Four of these clamp a small motor together from the rear, 12,000 a year in all. Take the seat under the head as zero.

The screw passes 5.6 mm of aluminium cap and 18 mm of steel sheets, through 2.4 mm holes. Then it enters an M2 thread in the front cap, 3.3 mm long. Its end may go 4 mm into that cap at most, since a mounting screw comes in from the other side of the same hole.

The head sits in a corner recess 2.4 mm deep. The recess wall is about 3 mm from the screw's axis, and the motor's outside is about 2.4 mm from it. The head must not stand out of either.

Knocks on the shaft add about 25 N to a screw at worst. The motor works indoors and is assembled with an ordinary cross-head driver.

Length is what makes this screw special. With 23.6 mm to pass, a 25 mm screw would hold by 1.4 mm, and a 30 mm one would run 6.4 mm in and meet the mounting screw. At 27 mm it goes 3.4 mm in, which uses the whole thread, about 1.6 diameters, and stays 0.6 mm short of the limit.

At 12,000 a year, cold heading and thread rolling waste little wire. C10C steel forms easily and is strong enough: 25 N on the roughly 2 mm² core of an M2 thread is about 12 MPa on top of the tightening. Blackening is enough indoors.

The pan head is 4 mm across and 1.6 high. It stays about 0.4 mm inside the motor's outline and 0.8 mm below the top of the recess. A cross recess 0.9 mm deep takes the driver, and the screw's end is chamfered to find the thread.

The model, in CadQuery:

```python
"""Tie screw."""

import cadquery as cq

FINE_LEAD = 0.15  # lead-in chamfer on the screw's end
M2 = 2
TIE_SCREW_L = 27  # a special length, which leaves the mounting threads free
HEAD_D, HEAD_H, HEAD_R, CROSS_L, CROSS_W, CROSS_DEPTH = 4, 1.6, 0.9, 2.1, 0.5, 0.9

length = TIE_SCREW_L

cross = cq.Sketch().rect(CROSS_L, CROSS_W).rect(CROSS_W, CROSS_L).clean()

screw = (
    cq.Workplane("XZ")
    .polyline([
        (0, -length),
        (M2 / 2 - FINE_LEAD, -length),
        (M2 / 2, FINE_LEAD - length),
        (M2 / 2, 0),
        (HEAD_D / 2, 0),
        (HEAD_D / 2, HEAD_H),
        (0, HEAD_H),
    ])
    .close()
    .revolve(360, (0, 0, 0), (0, 1, 0))
    .faces(">Z")
    .edges()
    .fillet(HEAD_R)
)

screw = screw.cut(
    cq.Workplane("XY", origin=(0, 0, HEAD_H)).placeSketch(cross).extrude(-CROSS_DEPTH)
)

result = screw
```
